We need the seat between a rail car's deck and the slewing ring of a welding column. Heights count from the top of the deck, a 12 mm steel plate.

The ring's fixed inner race has a bore of 296 mm and must be centred to 0.5 mm. Twelve M16 screws on a circle of 336 mm hold it; they reach 22 mm below its underside. The turning outer race begins at 400 mm diameter, and its underside is 10 mm higher. A rubber buffer of 200 mm diameter stands on the deck in the middle. The column tips with 14 kN m in any direction. The race is bedded in filled epoxy at assembly, which evens out small warp. One per machine, 30 a year.

The seat must hold threads, centre the race and survive welding to a thin deck. It starts as a ring cut from 30 mm S355 plate and is faced on the mill before welding. Machining the whole car afterwards would need a much larger mill, and the epoxy takes up what the weld warps.

Facing leaves 25 mm under the race, more than the 22 mm the screws reach. The worst screw sees 4 x 14 / (12 x 0.336) = 14 kN. Inside, a 5 mm step of 295.2 mm diameter stays up as a pilot; its play of 0.8 mm centres the race to 0.4 mm. It has a 1 mm chamfer.

The outside diameter of 390 mm stays within the fixed race. The 280 mm bore clears the buffer by 40 mm all round. About 20 mm of steel remains on both sides of the M16 threads.

The model, in FreeCAD:

```python
"""Ring seat."""

import math
import FreeCAD as App
import Part
from FreeCAD import Vector


def turned_by(point, degrees):
    c, s = math.cos(math.radians(degrees)), math.sin(math.radians(degrees))
    return point[0] * c - point[1] * s, point[0] * s + point[1] * c


def bolt_circle(d, count):
    return [turned_by((d / 2, 0), 360 * k / count) for k in range(count)]


SEAT_PLATE, SEAT_T, PILOT_PLAY = 30, 25, 0.8
SEAT_D, SEAT_BORE = 390, 280
RING_BORE = 296
INNER_PCD = 336
RING_BOLTS = 12


def drill(shape, points, d, depth):
    return shape.cut([Part.makeCylinder(d / 2, depth, Vector(x, y, 0)) for x, y in points])


part = Part.makeCylinder(SEAT_D / 2, SEAT_T)
part = part.fuse(Part.makeCylinder((RING_BORE - PILOT_PLAY) / 2, SEAT_PLATE)).removeSplitter()
top_edges = [e for e in part.Edges if abs(e.CenterOfMass.z - SEAT_PLATE) < 0.001]
part = part.makeChamfer(1, top_edges)
part = drill(part, [(0, 0)], SEAT_BORE, SEAT_PLATE)
part = drill(part, bolt_circle(INNER_PCD, RING_BOLTS), 16, SEAT_T)

result = part
Part.show(result)
```
